- Keeps four swinging leg pairs down on their posts in a toy spider, and carries the small board that lights its eyes.
- Datum: the front post's shoulder; lengths run to the tail.
- Posts at 0, 5.2, 10.4 and 15.6 mm. Above each shoulder stands a stub 1.5 mm across and 1.3 mm high.
- Hubs, 4.7 mm across, end 0.1 mm below the shoulders; crossbars end 0.25 mm below them.
- The slider that swings the legs lies under the crossbars. Its top is 4.9 mm below the shoulders, 0.25 mm under the crossbars, and it can carry them at least 6.7 mm out from the posts' axes on each side.
- The board is 7 x 17 x 0.8 mm, with 1.5 mm holes at 2.6 and 13 mm. Its underside belongs 2.3 mm above the shoulders.
- The body's cover has two 1.6 mm posts that end 3.8 mm above the shoulders, over the board's holes.
- Load: a foot pushed up by 1 N tips its pair with 84 N·mm. A post alone would yield.
- Needed: 200,000 a year.

The legs must swing freely in normal use, yet a tipped pair has to meet something before its post yields. A flat ABS plate on the shoulders does both, together with the slider: hubs keep 0.1 mm of air, and when a pair tips, its hub's raised rim meets the plate 2.35 mm from the post's axis, while the far crossbar lands on the slider, at least 6.7 mm out on the other side. Even if the post took nothing, the plate would see (84 + 6.7) / (2.35 + 6.7) = 10 N. The plate's edges reach 4.4 mm to each side, over the crossbars, but the hub's rim comes first.

The plate is 8.8 x 19.4 mm and 1.3 mm thick, level with the stubs. Four 1.6 mm holes, chamfered below, drop over them.

Two 2.4 mm stands lift the board by 1 mm to its height. A 1.4 mm peg on each passes through the board and is melted into a head 2.4 mm wide and 0.5 mm high, which saves two screws. The heads end 0.2 mm under the cover's posts. When a leg pushes the keeper up, the heads meet those posts, so closing the cover is all the fastening it needs.

The part in build123d (millimetres):

```python
"""Leg keeper."""

import math
from functools import cache
from build123d import *

UP = (0, 0, 1)
DRAFT = 1.0
RUN = 0.1
LEAD_IN = 0.3
SMALL_LEAD = 0.15
PIVOT_Y, PIVOT_PITCH = -5, 5.2
PIVOTS = [PIVOT_Y + k * PIVOT_PITCH for k in range(4)]
KEEPER_Z, KEEPER_W, KEEPER_END, KEEPER_PEG_D, EYE_BOARD_Z = (16.9, 18.2), 8.8, 1.9, 1.5, 19.2
STAKE_PEG_D, STAKE = 1.4, (2.4, 0.5)
KEEPER_PEGS = [PIVOT_Y + k * PIVOT_PITCH for k in (0.5, 2.5)]
BOARD_T = 0.8


def lean(length, angle=DRAFT):
    return abs(length) * math.tan(math.radians(angle))


def peg(a, b, d, draft=DRAFT):
    """A round boss or core from its root a to its free end b, where it is d across."""
    way = Vector(b) - Vector(a)
    if not draft:
        return Solid.make_cylinder(d / 2, way.length, Plane(a, z_dir=way))
    return Solid.make_cone(d / 2 + lean(way.length, draft), d / 2, way.length, Plane(a, z_dir=way))


def post(x, y, root, end, d, draft=DRAFT):
    return peg((x, y, root), (x, y, end), d, draft)


def lead_in(mouth, inward, d, by=LEAD_IN):
    """The chamfer that is cut from a bore's mouth, which it opens by so much a side."""
    return Solid.make_cone(d / 2 + by, d / 2 - by / 6, LEAD_IN * 7 / 6, Plane(mouth, z_dir=inward))


@cache
def make_leg_keeper(staked=True):
    """Lies on the posts' shoulders, under two posts of the cover. A leg that is pressed hard meets it and the slider, which spares its post.
    The front post's shoulder is at y = -5, z = 16.9, and +y runs to the tail.
    Its two pegs are drawn as melted over the eye board; staked=False gives the piece as moulded, with straight pegs."""
    board_top = EYE_BOARD_Z + BOARD_T
    with BuildPart() as keeper:
        with BuildSketch(Plane.XY.offset(KEEPER_Z[0])):
            with Locations((0, (PIVOTS[0] + PIVOTS[-1]) / 2)):
                RectangleRounded(KEEPER_W, PIVOTS[-1] - PIVOTS[0] + 2 * KEEPER_END, 1)
            with Locations([(0, y) for y in PIVOTS]):
                Circle((KEEPER_PEG_D + RUN) / 2, mode=Mode.SUBTRACT)
        extrude(amount=KEEPER_Z[1] - KEEPER_Z[0])
        add([lead_in((0, y, KEEPER_Z[0]), UP, KEEPER_PEG_D + RUN, SMALL_LEAD) for y in PIVOTS], mode=Mode.SUBTRACT)
        for y in KEEPER_PEGS:
            add([post(0, y, KEEPER_Z[1], EYE_BOARD_Z, STAKE[0]), post(0, y, EYE_BOARD_Z, board_top, STAKE_PEG_D, 0)])
            add(post(0, y, board_top, board_top + STAKE[1], STAKE[0], 0) if staked else post(0, y, board_top, board_top + STAKE[1] * (STAKE[0] / STAKE_PEG_D) ** 2, STAKE_PEG_D, 0))
    return keeper.part


result = make_leg_keeper()
```
